- Closes the underside of a lift motor's mount on a drone and carries the speed controller inside. Four per aircraft, 160 a year.
- Datum: the motor's axis, with x along the rotor arm.
- Mount: a cup of ø68 outside and ø64 inside, with an arm socket 22 wide out to x 54, its lower end corners bevelled from (38, 13) to (54, 3.5). M2.5 threads in two ears of R3.5 at (0, ±36.5) and at (33.5, ±11). The socket runs into the cup with blends of R25, the ears with R3.5.
- Controller: 46 g, case 38 × 36 centred on x -6, M2.5 threads at x -22 and 10, y 0. Its cooling fins, 24 × 30 in plan, reach 4.5 mm below the case and must stand in open air. Two capacitors lie beside it, as far as x 20.5.
- The motor above draws its cooling air up through the cup. Water must run out.
- Vibration from the rotor; 4 g.

The controller weighs 46 g, under 2 N at 4 g, so the plate's real work is cooling and closing. A flat sheet of 5052-H32, 1.5 mm thick, is enough. It is laser-cut, tumbled and anodised black.

The outline follows the mount's foot, with ears, socket and bevelled corners, so nothing stands out into the rotor's wash.

A window of 25 × 31 mm lets the fins hang 3 mm below the plate, with 0.5 mm all round. The controller's own screws sit just ahead of and behind it, where 2 mm of metal is left between hole and window.

Three slots let air in and water out: two of 30 × 7 mm at y ±24, and one of 7 × 22 mm at x 25.5. They lie outside the controller's case and capacitors but inside the cup's wall, so the way up to the motor is clear. All six screw holes are ø2.9 for M2.5.

The part in CadQuery (millimetres):

```python
"""Mount plate."""

import math

import cadquery as cq

SIDES = (-1, 1)  # the two sides of the arm
M25_CLEAR = 2.9
MOUNT_D = 68
SOCKET_X = (34, 54)
SOCKET_HALF = 11
SOCKET_BLEND = 25
FACET = ((54, 3.5), (38, 13))  # the line where a 45 degree facet leaves the socket's top, and another its underside
EAR_Y = 36.5
EAR_R = 3.5
EAR_BLEND = 3.5
PLATE_T = 1.5
PLATE_SCREWS = [(33.5, y) for y in (-11, 11)]
PLATE_VENTS = ((0, -24, 30, 7), (0, 24, 30, 7), (25.5, 0, 7, 22))  # x, y, sizes: rain runs out, and the bell draws air up through the motor and out under its rim
LIFT_ESC, LIFT_FINS, LIFT_ESC_SCREWS = (-6, (38, 36, 8.5)), (24, 30, 3), 32  # its fins hang through the mount's plate


def both(half, middle=0):
    return middle - half, middle + half


def window(x, y, corner):
    """A rounded rectangle through the plate, between two values on each axis."""
    return (
        cq.Workplane("XY")
        .box(abs(x[1] - x[0]), abs(y[1] - y[0]), PLATE_T, centered=(True, True, False))
        .edges("|Z")
        .fillet(corner)
        .translate((sum(x) / 2, sum(y) / 2, 0))
    )


def mount_outline():
    """A motor mount from above: the cup, the socket along x and, at its foot, two ears."""
    cup_r = MOUNT_D / 2

    # centres of the blends on the +x, +y side
    socket_y = SOCKET_HALF + SOCKET_BLEND
    socket_x = math.sqrt((cup_r + SOCKET_BLEND) ** 2 - socket_y**2)
    reach = cup_r + EAR_BLEND
    ear_y = (reach**2 - (EAR_R + EAR_BLEND) ** 2 + EAR_Y**2) / (2 * EAR_Y)
    ear_x = math.sqrt(reach**2 - ear_y**2)

    # where the arcs meet, from the socket round to the far side of the ear
    k = cup_r / (cup_r + SOCKET_BLEND)
    socket_end = (socket_x * k, socket_y * k)
    k = cup_r / reach
    foot = (ear_x * k, ear_y * k)
    k = EAR_R / (EAR_R + EAR_BLEND)
    ear = (ear_x * k, EAR_Y + (ear_y - EAR_Y) * k)
    upper = [socket_end, foot, ear, (-ear[0], ear[1]), (-foot[0], foot[1])]
    lower = [(x, -y) for x, y in reversed(upper)]

    outline = (
        cq.Workplane("XY")
        .moveTo(SOCKET_X[1], -SOCKET_HALF)
        .lineTo(SOCKET_X[1], SOCKET_HALF)
        .lineTo(socket_x, SOCKET_HALF)
    )
    for point in (*upper, *lower, (socket_x, -SOCKET_HALF)):
        outline = outline.tangentArcPoint(point, relative=False)
    return outline.close()


ESC_SCREWS = [(x, 0) for x in both(LIFT_ESC_SCREWS / 2, LIFT_ESC[0])]

plate = mount_outline().extrude(PLATE_T)
for side in SIDES:
    corner = [(x, side * y) for x, y in (*FACET, (FACET[0][0] + 1, FACET[1][1]))]
    plate = plate.cut(cq.Workplane("XY").polyline(corner).close().extrude(PLATE_T))
plate = plate.cut(
    cq.Workplane("XY")
    .pushPoints([(0, -EAR_Y), (0, EAR_Y), *PLATE_SCREWS, *ESC_SCREWS])
    .circle(M25_CLEAR / 2)
    .extrude(PLATE_T)
)
plate = plate.cut(window(both(LIFT_FINS[0] / 2 + 0.5, LIFT_ESC[0]), both(LIFT_FINS[1] / 2 + 0.5), 1))
for x, y, length, width in PLATE_VENTS:
    plate = plate.cut(window(both(length / 2, x), both(width / 2, y), 3))

result = plate
```
